- Four of these hold the upper guide plate of a screw lift square above its base, and set a middle plate sideways.
- Datum: top face of the base, z 0.
- Base: a seat 28 mm across and 3 mm deep, with a 9 mm through hole on its axis.
- Middle plate: z 50 to 58, with a 28 mm hole on the same axis.
- Guide plate: underside at z 200, with a seat and through hole like the base's.
- Each column takes 110 N sideways at the guide plate when the vehicle brakes, and a 2 kN pull when the lift runs against its upper stop.
- The guide plate should move less than 0.2 mm under the side load.
- Greasy, enclosed space indoors. Yearly need: 800.

Stiffness decides here, not strength. As a plain cantilever 200 mm long, a 28 mm aluminium bar moves 110 × 200³ / (3 × 70,000 × 30,200) = 0.14 mm. That is within the limit, even without counting the support that the upper seat gives.

One diameter, 27.96 mm, runs the whole length and fits both seats and the middle plate's hole. It is turned in a single cut between chuck and tailstock, so both ends share one axis. The length is 206 mm: 200 between the faces and 3 in each seat. Facing sets it, because four equal columns keep the guide plate level.

Each end is tapped M8, 20 mm deep, for a screw through the plate's 9 mm hole. That is deep enough in aluminium for the 2 kN pull. Small chamfers lead the ends into their seats.

The part in CadQuery (millimetres):

```python
"""Guide column. It stands in the lift base's seat, passes through the middle plate, and enters the guide plate's seat.

z = 0 is the column's foot, on the floor of the base's seat, 3 below the base's top face. BASE_Z, GUIDE_Z and the TOP heights count from the ground.
"""

import cadquery as cq

BASE_Z, BASE_T = 27, 8
BASE_TOP = BASE_Z + BASE_T
LIFT_BASE_T = 15
LIFT_BASE_TOP = BASE_TOP + LIFT_BASE_T
COLUMN_D = 28
COLUMN_PLAY = 0.04
COLUMN_TAP_L = 20
SEAT_DEPTH = 3
GUIDE_Z = 250
COLUMN_L = GUIDE_Z - LIFT_BASE_TOP + 2 * SEAT_DEPTH
PITCH = {3: 0.5, 4: 0.7, 5: 0.8, 6: 1, 8: 1.25}
LEAD_IN = 0.5  # chamfer at the column's ends


def blind_tap(size, depth):
    """Tapped to depth; the drill goes three pitches further."""
    core, run = (size - PITCH[size]) / 2, depth + 3 * PITCH[size]
    return (
        cq.Workplane("XZ")
        .polyline([(0, 0), (size / 2, 0), (size / 2, -depth), (core, -depth), (core, -run), (0, -run - 0.6 * core)])
        .close()
        .revolve(360, (0, 0), (0, 1))
    )


column_tap = blind_tap(8, COLUMN_TAP_L)

column = (
    cq.Workplane("XY")
    .circle((COLUMN_D - COLUMN_PLAY) / 2)
    .extrude(COLUMN_L)
    .faces("<Z or >Z")
    .edges()
    .chamfer(LEAD_IN)
    .cut(column_tap.translate((0, 0, COLUMN_L)))
    .cut(column_tap.rotate((0, 0, 0), (1, 0, 0), 180))
)

result = column
```
